Pupils handle this robot, so its lithium-ion cell must be enclosed on the deck and closed to their hexagon key. Datum: the deck's top under the cell's centre, x left, y rearward, z up.

1. Cell: 40 × 30 × 10, its underside at z 1.8. Under it lie 0.8 of tape and a floor 1 thick, in the outline of the cell and its protection board. Leave at least 0.5 above it for swelling.
2. Protection board: 2 × 24 × 6 high, on the cell's right end at mid-height.
3. Two wires of Ø1.1, one above the other, leave the right end at y −8, z 6.
4. Two 2.9 × 13 cross-recessed tapping screws come up through the deck at x 6, y −18.4 and y 21. Their tips reach z 10.6.
5. Parts on a circuit board hang over the front, down to a plane that rises rearward at 60° from y −27.1 on the deck. Near the cell, its socket and plug, between x −18.4 and −11, reach up to 1.55 past that plane, and header pins, left of x 22.6 and right of x −35.6, reach 4.3 past it.
6. A pen passes upright near x −6.5, y 32.

Quantity: 300 a year.

A hood held from below shows no screw on top and gives the hexagon key nothing to turn. Its pocket is 40.4 × 30.4 mm with a shallow bay for the protection board, and 0.6 mm stays free above the cell. Walls and roof are 1.2 mm.

The screws need 10.6 mm of depth, so each gets a boss 6.6 mm across, one in front and one behind. The holes are 2.4 mm, blind and 11 mm deep, with a countersunk mouth to start the thread. The front boss would meet the parts overhead, so its top is cut along their 60 degree plane. The front wall stands further back, and clears the cell's socket and plug by over 1 mm. The left wall ends at x 21.4, 1.2 mm short of the header pins. The rear boss stands to the left, away from the pen.

The wires leave through a slit open at the bottom, so the hood drops over a cell that is already wired. I print it in PETG with the roof on the bed, which lets walls and bosses rise without supports.

The part in OpenSCAD (millimetres):

```openscad
// Cell cover. A hood over the cell and its floor, with a bay for the protection board and a boss for a screw before and behind.
//
// The origin is on the deck's top, 6.5 to the right of the cell's centre and 32 behind it: x left, y rearward, z up.

$fn = 96;
eps = 0.01;

DECK_T = 5;
M3_HOLE = 3.3;
LEAD_IN = 0.3;
PLAY = 0.2;
TAPPING_L = 13;
TAPPING_PILOT = 2.4;
TAPPING_SINK = [6, 2.6];
BOARD_T = 1.6;
BOARD_AT = [-48.5, 30];
SLOPE = 60;
CELL_SIZE = [40, 30, 10];
CELL_AT = [6.5, -32];
TAPE_SIZE = [38, 24, 0.8];
PROTECTION_L = 2;
PROTECTION_W = 24;
CELL_FLOOR_T = 1;
CELL_WALL = 1.2;
CELL_SWELL = 0.6;
COVER_SCREW_X = 12.5;
COVER_SCREWS_Y = [-50.4, -11];
COVER_BOSS_D = 6.6;
PARTS_ROOM = 4.2;
CELL_LEAD_Y = -40;
CELL_LEAD_Z = 6;
CELL_Z = CELL_FLOOR_T + TAPE_SIZE[2];
CELL_END = [CELL_AT[0] - CELL_SIZE[0] / 2, CELL_AT[1]];
WIRE_D = 1.1;
CHAMFER = 0.5;

length = CELL_SIZE[0] + 2 * PLAY;
width = CELL_SIZE[1] + 2 * PLAY;
height = CELL_Z + CELL_SIZE[2] + CELL_SWELL;
bay_l = PROTECTION_L + PLAY;
bay_w = PROTECTION_W + 2 * PLAY;

// A convex outline raised to the cover's top, with its upper edge chamfered
module raised() {
    hull() {
        linear_extrude(height + CELL_WALL - CHAMFER) children();
        linear_extrude(height + CELL_WALL) offset(delta = -CHAMFER) children();
    }
}

// A room's outline with the wall around it
module walled(size) {
    offset(r = CELL_WALL) square(size, center = true);
}

// A room open below, with a lead-in around its mouth
module room(size) {
    translate([0, 0, -eps])
        linear_extrude(height + eps) square(size, center = true);
    hull() {
        linear_extrude(LEAD_IN) square(size, center = true);
        translate([0, 0, -eps])
            linear_extrude(eps) offset(delta = LEAD_IN) square(size, center = true);
    }
}

module screw_hole() {
    sink = (M3_HOLE - TAPPING_PILOT) / 2;
    translate([0, 0, -eps])
        cylinder(d = TAPPING_PILOT, h = TAPPING_L - DECK_T + TAPPING_SINK[1] + 0.4 + eps);
    translate([0, 0, -eps])
        cylinder(r1 = M3_HOLE / 2 + eps, r2 = TAPPING_PILOT / 2 - eps, h = sink + 2 * eps);
}

difference() {
    union() {
        translate(CELL_AT) raised() walled([length, width]);
        translate(CELL_END) raised() walled([2 * bay_l, bay_w]);
        raised() hull()
            for (y = COVER_SCREWS_Y)
                translate([COVER_SCREW_X, y]) circle(d = COVER_BOSS_D);
    }

    // The front boss slopes with the board, to clear the parts on its back
    translate([COVER_SCREW_X, BOARD_AT[0], BOARD_AT[1]])
        rotate([SLOPE, 0, 0])
            translate([-COVER_BOSS_D, -40, -BOARD_T - PARTS_ROOM])
                cube([2 * COVER_BOSS_D, 40, 10]);

    translate(CELL_AT) room([length, width]);
    translate(CELL_END) room([2 * bay_l, bay_w]);

    for (y = COVER_SCREWS_Y)
        translate([COVER_SCREW_X, y, 0]) screw_hole();

    // The lead's two wires leave one above the other through a slit
    translate([CELL_END[0] - bay_l, CELL_LEAD_Y, -eps])
        linear_extrude(CELL_LEAD_Z + WIRE_D + PLAY + eps)
            square([3 * CELL_WALL, WIRE_D + PLAY], center = true);
}
```
